- The floor of a servo's gearbox: it positions motor, sensor and three gear axes to one another.
- Datum: centre of the servo's base, z up.
- Rests at z 21.3 in a case opening of 38.9 × 18.9 mm, R2; the cover (38.1 × 18.1 mm inside) presses on it at z 24.35. Four M2 screws at x ±17.5, y ±7.5, in 3.8 mm channels below.
- Motor under it at x 9.85: boss 5.5 × 0.9 mm, two M1.6 screws 11 mm apart, pinion 3.84 mm across up to z 24.6.
- Above the motor: a fixed 2.17 mm pin from z 26.05. A cup gear, 7.8 mm inside from z 23.95, rests at z 28.6.
- At x 0.7: a bush, 7 and 5 mm across, top at z 22.8. A gear 15.66 mm across, z 22.9 to 23.7, slides in sideways.
- At x -10.1: a bearing of 8 mm bore, z 24 to 26.5, 405 N at stall. The output gear round it is 14 mm across from z 24 and 16.9 mm from z 25.8. Below, a 9.4 mm potentiometer, screws 13.2 mm apart, 3 mm shaft upward.
- 20,000 a year.

All these seats belong in one piece, because the gear centres depend on them. One PA6-GF30 moulding gives them in a single shot.

The floor is 1.4 mm thick. A column carries the bearing on a 12.6 mm plinth with ribs, and a 3.3 mm bore lets the sensor's shaft through. The flat gear must pass under the bearing, so the column has a flat 2.8 mm from its axis, which leaves the gear 0.2 mm. I estimate 75 MPa at its root at stall, still to be tested.

Over the motor stands a hood, 7.2 mm outside, so the cup gear clears it by 0.3 mm. Its 5.55 mm bore centres the motor's boss, and it is cut open toward the flat gear. A boss on top holds the pin 2.55 mm deep with a 0.02 mm press.

Underneath, a ring centres the potentiometer and stiffens the floor below the column, and two posts take its screws. Corner spigots enter the case's channels. The register that centres the cover has a gap, through which the flat gear slides in.

The part in build123d (millimetres):

```python
"""Gear deck."""

import functools
import math
from collections import namedtuple
from build123d import *

CASE_L, CASE_W, CASE_R = 40.5, 20.5, 2
HIGH_SEAM_Z = 24.3
DRAFT = 1
INNER_DRAFT = 0.5
CASE_LIP = 0.8
HIGH_REBATE = 3
REBATE_PLAY = 0.05
SCREW_PITCH = (35, 15)  # the four case screws
SCREW_HOLE_D = 2.2
REBATE_L, REBATE_W = CASE_L - 2 * CASE_LIP, CASE_W - 2 * CASE_LIP
Stage = namedtuple("Stage", "module pinion wheel pinion_shift wheel_shift angle thinner outside")
STAGE_1 = Stage(0.3, 10, 51, 0.4, -0.4, 20, 0.06, 15.66)  # motor pinion and gear 1
STAGE_4 = Stage(0.6, 9, 27, 0.25, -0.25, 25, 0.04, 16.9)  # at stall 440 MPa in the output gear's root fillets, of the 503 at which 7075-T6 yields
OUTPUT_X = -10.1
CENTRE_X = OUTPUT_X + STAGE_4.module * (STAGE_4.pinion + STAGE_4.wheel) / 2
MOTOR_X = CENTRE_X + STAGE_1.module * (STAGE_1.pinion + STAGE_1.wheel) / 2
PIN_D = 2.17
PIN_LEAD = 0.2
Bush = namedtuple("Bush", "flange body length bore")
DECK_BUSH = Bush(7, 5, 1.4, 2.15)
FLANGE_L = 0.6
BUSH_PROUD = 0.1
KNURL_BITE = 0.07
BUSH_PRESS = 0.03
EDGE, PROUD = 0.1, 0.1  # broken edges; a stub stands out of its wheel as the thrust face
DRUM_H = 6.25
DRUM_TOP = 1.5
DECK_Z = HIGH_SEAM_Z - HIGH_REBATE
FLOOR_Z, REGISTER_Z = 22.7, 25.3
RIM_Z = HIGH_SEAM_Z + 0.05  # the top cover bears on the deck, just clear of the case's lip
WHEEL_2_Z = 23.95
GEAR_1_Z = FLOOR_Z + BUSH_PROUD
PINION_2_Z = WHEEL_2_Z + DRUM_H - DRUM_TOP - PROUD
SIDE_PIN_Z = 26.05
LOWER_BEARING = (8, 12, 2.5)
LOWER_BEARING_Z = 24
SLOT_TOP_Z = 29
COVER_WALL = 1.2
CORNER_R = 1.85
ROOM_L, ROOM_W = CASE_L - 2 * COVER_WALL, CASE_W - 2 * COVER_WALL
RIM_T, RIM_GAP_L, SPIGOT_D, SPIGOT_L = 0.85, 19, 3.65, 2.6
HOOD_D, HOOD_BORE, HOOD_ROOF_Z, HOOD_TOP_Z, HOOD_CUT, HOOD_SHUT, HOOD_BOSS_D, PIN_PRESS = 7.2, 5.55, 25.3, 26.4, 1.15, 3, 5.15, 0.02
COLUMN_D, COLUMN_BORE, PLINTH_D, WHEEL_ROOM = 9, 3.3, 12.6, 0.2  # at stall the column's root carries 75 MPa, of about 110
DECK_RIB, DECK_RIB_PITCH, DECK_RIB_Z = 1.4, 4, 23.7
GATE_POCKET_W, GATE_POCKET_H, GATE_POCKET_SINK = 4, 1.2, 0.4
MOTOR_SCREW_PITCH, MOTOR_SCREW_Z, MOTOR_HOLE_D, MOTOR_HEAD_ROOM = 11, 22.3, 1.8, 3.5
POT_SCREW_PITCH, POT_POST_D, POT_POST_H, POT_PILOT_D, POT_PILOT_DEPTH = 13.2, 3.4, 3.5, 1.4, 3.9
RING_WALL, RING_H, RING_PLAY = 1.4, 3.2, 0.06
PILLAR_D = 4
MOTOR_BOSS_H = 0.9
POT_D = 9.4
LOW = (Align.CENTER, Align.CENTER, Align.MIN)
HIGH = (Align.CENTER, Align.CENTER, Align.MAX)
CORNERS = [(i * SCREW_PITCH[0] / 2, j * SCREW_PITCH[1] / 2) for i in (-1, 1) for j in (-1, 1)]
MOTOR_SCREWS = [(MOTOR_X, j * MOTOR_SCREW_PITCH / 2) for j in (-1, 1)]
POT_SCREWS = [(OUTPUT_X, j * POT_SCREW_PITCH / 2) for j in (-1, 1)]


def up(z):
    return Plane.XY.offset(z)


def down(z):
    return Plane((0, 0, z), x_dir=(1, 0, 0), z_dir=(0, 0, -1))


def corner_blocks(radius):
    """A block in each corner of the case, rounded about the screw."""
    with BuildSketch() as blocks:
        with Locations([(x + math.copysign(2 * radius, x), y + math.copysign(2 * radius, y)) for x, y in CORNERS]):
            RectangleRounded(6 * radius, 6 * radius, radius)
    return blocks.sketch


def bush_seat(bush):
    """The stepped hole for a bush whose flange's face lies on z = 0, with its body above."""
    flange, body = bush.flange - KNURL_BITE, bush.body - BUSH_PRESS
    return turned([(0, 0), (flange, 0), (flange, FLANGE_L), (body, FLANGE_L), (body, bush.length), (0, bush.length)])


def hood_core():
    """The room of the motor's boss and pinion under the hood."""
    rise = HOOD_ROOF_Z - DECK_Z - MOTOR_BOSS_H
    with BuildPart() as core:
        with Locations((MOTOR_X, 0, DECK_Z + MOTOR_BOSS_H)):
            Cylinder(HOOD_BORE / 2, MOTOR_BOSS_H, align=HIGH)
            Cone(HOOD_BORE / 2, HOOD_BORE / 2 - rise * math.tan(math.radians(HOOD_SHUT)), rise, align=LOW)
    return core.part


def gate_pocket():
    """A recess in the deck's end, in which the gate's stump clears the case."""
    with BuildPart() as pocket:
        with Locations((REBATE_PLAY - REBATE_L / 2, 0, DECK_Z)):
            Box(2 * GATE_POCKET_SINK, GATE_POCKET_W, GATE_POCKET_H, align=LOW)
    return pocket.part


@functools.cache
def make_gear_deck():
    rim_l, rim_w = ROOM_L - 2 * REBATE_PLAY, ROOM_W - 2 * REBATE_PLAY
    wheel_edge, ring = CENTRE_X - STAGE_1.outside / 2 - WHEEL_ROOM, (POT_D + RING_PLAY) / 2
    with BuildPart() as deck:
        with BuildSketch(up(DECK_Z)):
            RectangleRounded(REBATE_L - 2 * REBATE_PLAY, REBATE_W - 2 * REBATE_PLAY, CASE_R)
        extrude(amount=RIM_Z - DECK_Z, taper=INNER_DRAFT)
        with BuildSketch(up(RIM_Z)):  # register that centres the top cover; gear 1 slides in through its gap
            Rectangle(rim_l, rim_w)
            add(corner_blocks(CORNER_R + 0.6), mode=Mode.SUBTRACT)
            Rectangle(RIM_GAP_L, CASE_W, mode=Mode.SUBTRACT)
        extrude(amount=REGISTER_Z - RIM_Z, taper=2 * DRAFT)
        with BuildSketch(down(REGISTER_Z)):
            Rectangle(rim_l - 2 * RIM_T, rim_w - 2 * RIM_T)
            add(corner_blocks(PILLAR_D / 2), mode=Mode.SUBTRACT)
        extrude(amount=REGISTER_Z - FLOOR_Z, taper=DRAFT, mode=Mode.SUBTRACT)
        with BuildSketch(up(FLOOR_Z)):  # column under the lower bearing
            with Locations((OUTPUT_X, 0)):
                Circle(COLUMN_D / 2)
        extrude(amount=LOWER_BEARING_Z - FLOOR_Z, taper=INNER_DRAFT)
        with BuildSketch(up(FLOOR_Z)):  # its plinth and ribs
            with Locations((OUTPUT_X, 0)):
                Circle(PLINTH_D / 2)
                with GridLocations(DECK_RIB_PITCH, 0, 2, 1):
                    Rectangle(DECK_RIB, rim_w - RIM_T)
                Rectangle(rim_l / 2 + OUTPUT_X - RIM_T / 2, DECK_RIB_PITCH + DECK_RIB, align=(Align.MAX, Align.CENTER))  # this one leads the melt from the gate
        extrude(amount=DECK_RIB_Z - FLOOR_Z)
        add(gate_pocket(), mode=Mode.SUBTRACT)
        with Locations((OUTPUT_X, 0, LOWER_BEARING_Z)):
            Cylinder(LOWER_BEARING[0] / 2, LOWER_BEARING[2] - EDGE, align=LOW)
        chamfer(deck.edges().group_by(Axis.Z)[-1], 0.3)
        with Locations((wheel_edge, 0, FLOOR_Z)):  # a flat for gear 1 to pass; the teeth press the bearing on the column 65 degrees to either side of the flat's middle, past its edges at 46
            Box(COLUMN_D, PLINTH_D, SLOT_TOP_Z - FLOOR_Z, align=(Align.MIN, Align.CENTER, Align.MIN), mode=Mode.SUBTRACT)
        with BuildSketch(up(FLOOR_Z)):  # hood over the motor pinion, open toward gear 1
            with Locations((MOTOR_X, 0)):
                Circle(HOOD_D / 2)
            with Locations((MOTOR_X - HOOD_CUT, 0)):
                Rectangle(HOOD_D, HOOD_D, align=(Align.MAX, Align.CENTER), mode=Mode.SUBTRACT)
        extrude(amount=HOOD_TOP_Z - FLOOR_Z, taper=INNER_DRAFT)
        with Locations((MOTOR_X, 0, HOOD_ROOF_Z)):  # the boss of the side pin, on whose top gear 2 rests
            Cone(HOOD_BOSS_D / 2, HOOD_BOSS_D / 2 - 0.035, PINION_2_Z - HOOD_ROOF_Z, align=LOW)
        add(hood_core(), mode=Mode.SUBTRACT)
        with Locations((MOTOR_X, 0, PINION_2_Z)):
            Cylinder((PIN_D - PIN_PRESS) / 2, PINION_2_Z - SIDE_PIN_Z, align=HIGH, mode=Mode.SUBTRACT)
            Cone((PIN_D - PIN_PRESS) / 2, PIN_D / 2 + PIN_LEAD, 0.3, align=HIGH, mode=Mode.SUBTRACT)
        with Locations(Location((CENTRE_X, 0, GEAR_1_Z), (180, 0, 0))):
            add(bush_seat(DECK_BUSH), mode=Mode.SUBTRACT)
            Cylinder((DECK_BUSH.body - BUSH_PRESS) / 2, GEAR_1_Z - DECK_Z, align=LOW, mode=Mode.SUBTRACT)
        with Locations([(x, y, DECK_Z) for x, y in CORNERS]):  # spigots that enter the screw channels
            Cone(SPIGOT_D / 2 - 0.025, SPIGOT_D / 2, SPIGOT_L, align=HIGH)
        with Locations([(x, y, RIM_Z) for x, y in CORNERS]):
            Cylinder(SCREW_HOLE_D / 2, RIM_Z, align=HIGH, mode=Mode.SUBTRACT)
        with Locations([(x, y, FLOOR_Z) for x, y in MOTOR_SCREWS]):
            Cylinder(MOTOR_HEAD_ROOM / 2, FLOOR_Z - MOTOR_SCREW_Z, align=HIGH, mode=Mode.SUBTRACT)
            Cylinder(MOTOR_HOLE_D / 2, FLOOR_Z - DECK_Z, align=HIGH, mode=Mode.SUBTRACT)
        with Locations([(x, y, DECK_Z) for x, y in POT_SCREWS]):
            Cone(POT_POST_D / 2, POT_POST_D / 2 + 0.05, POT_POST_H, align=HIGH)
        with Locations((OUTPUT_X, 0, DECK_Z)):  # a ring centres the potentiometer, and stiffens the floor under the column
            Cone(ring + RING_WALL - 0.05, ring + RING_WALL, RING_H, align=HIGH)
            Cone(ring + 0.03, ring, RING_H, align=HIGH, mode=Mode.SUBTRACT)
            Cylinder(COLUMN_BORE / 2, SLOT_TOP_Z - DECK_Z, align=LOW, mode=Mode.SUBTRACT)
        with Locations([(x, y, DECK_Z - POT_POST_H) for x, y in POT_SCREWS]):
            Cylinder(POT_PILOT_D / 2, POT_PILOT_DEPTH, align=LOW, mode=Mode.SUBTRACT)
    return deck.part


def turned(profile):
    """A blank from its half section, given as (diameter, height)."""
    with BuildPart() as blank:
        with BuildSketch(Plane.XZ):
            Polygon(*[(d / 2, z) for d, z in profile], align=None)
        revolve(axis=Axis.Z)
    return blank.part


result = make_gear_deck()
```
